Electronics stand in a bay between two runs of coolant pipe. Each side of the bay needs a wall against splashes: two a unit, 4,000 a year.

Datum for either wall: its inner face (x outward), the bay's middle (y rearward), the floor.
- M5 floor studs, 13.5 mm high: x −12, y ±55.
- A deck with two fans, 6 N in all, lies on both walls at z 189. Its M4 screws come down at x 12: y −75 and 5 on the left wall, y 5 on the right.
- The left wall carries a 160 x 110 mm circuit board on its inner face, on six M3 standoffs with 4.2 mm shanks: y ±75, z 76.5, 126.5 and 176.5.
- Power supply bays pass 2.4 mm from the inner faces between z 23.5 and 67.
- Neighbours limit the length to y −86 and 85.

Left and right differ only in a few holes, so I look for one piece that serves both. It is 1.5 mm galvanised sheet, punched and bent to a Z, 168 mm long: a 20 mm foot turned into the bay, and a 20 mm top flange turned out.

The foot lies under the power supplies, where the space is free. The upright stays flat, so nothing touches them. The flange points away from the bay, which leaves the board and its cables open from above until the deck goes on. It is 189 mm high overall, as the deck asks.

Turned half round, the same piece fits the other side, provided its holes are symmetrical. So the flange has four M4 collars, at y ±75 and ±5, of which the left wall uses two and the right wall one. The foot's 6.6 mm holes leave 0.8 mm of play on the studs.

The price is six spare 4.2 mm holes in the right wall, where no board is fitted. They face the pipes, and left open they let splashes through to the electronics. So I close all six before the wall goes into a unit, each with a 4 mm sealed blind rivet: 12,000 rivets a year. Their heads are on the bay's side, where a riveter has free room. On the pipes' side the flange's collars hang only 9.7 mm above the centres of the top two holes.

CAD program (CadQuery, mm):

```python
"""Splash wall."""

import cadquery as cq

T = 1.5                                    # sheet, and inside radius of its bends
COLLAR = 1.3                               # height of tapped collars
CLEAR = {3: 3.4, 4: 4.5, 5: 5.5, 6: 6.6}
SPACER_HOLE = 4.2                          # left wall: standoffs; right wall: 4 mm sealed blind rivets
FAN_Z = 192
WALL_L = 168
WALL_LIP = 20
WALL_HOLE_X = 12
WALL_STUDS = 110
WALL_SCREWS = (-75, -5, 5, 75)
CONTROLLER_Z = 128
CONTROLLER_HOLES = [(x, y) for x in (-75, 75) for y in (-50, 0, 50)]


def bend(body, inside, outside):
    """Round the two edges of a bend, given by their x and z."""
    for (x, z), radius in ((inside, T), (outside, 2 * T)):
        body = body.edges(cq.selectors.NearestToPointSelector((x, 0, z))).fillet(radius)
    return body


def holes(d, places, plane="XY", z=0):
    return cq.Workplane(plane, origin=(0, 0, z)).pushPoints(places).circle(d / 2).extrude(T, both=True)


top = FAN_Z - 2 * T
section = [
    (-WALL_LIP, 0), (T, 0), (T, top - T), (WALL_LIP, top - T),
    (WALL_LIP, top), (0, top), (0, T), (-WALL_LIP, T),
]
wall = cq.Workplane("XZ").polyline(section).close().extrude(WALL_L / 2, both=True)
wall = bend(wall, inside=(0, T), outside=(T, 0))
wall = bend(wall, inside=(T, top - T), outside=(0, top))

wall = wall.cut(holes(CLEAR[6], [(-WALL_HOLE_X, s * WALL_STUDS / 2) for s in (-1, 1)]))

thread = 4
screws = [(WALL_HOLE_X, y) for y in WALL_SCREWS]
collars = (
    cq.Workplane("XY", origin=(0, 0, top - T))
    .pushPoints(screws)
    .circle((thread + T) / 2)
    .extrude(-COLLAR)
)
wall = wall.union(collars).cut(holes(thread, screws, z=top - T))

wall = wall.cut(holes(SPACER_HOLE, CONTROLLER_HOLES, "YZ", CONTROLLER_Z - T))

result = wall
```
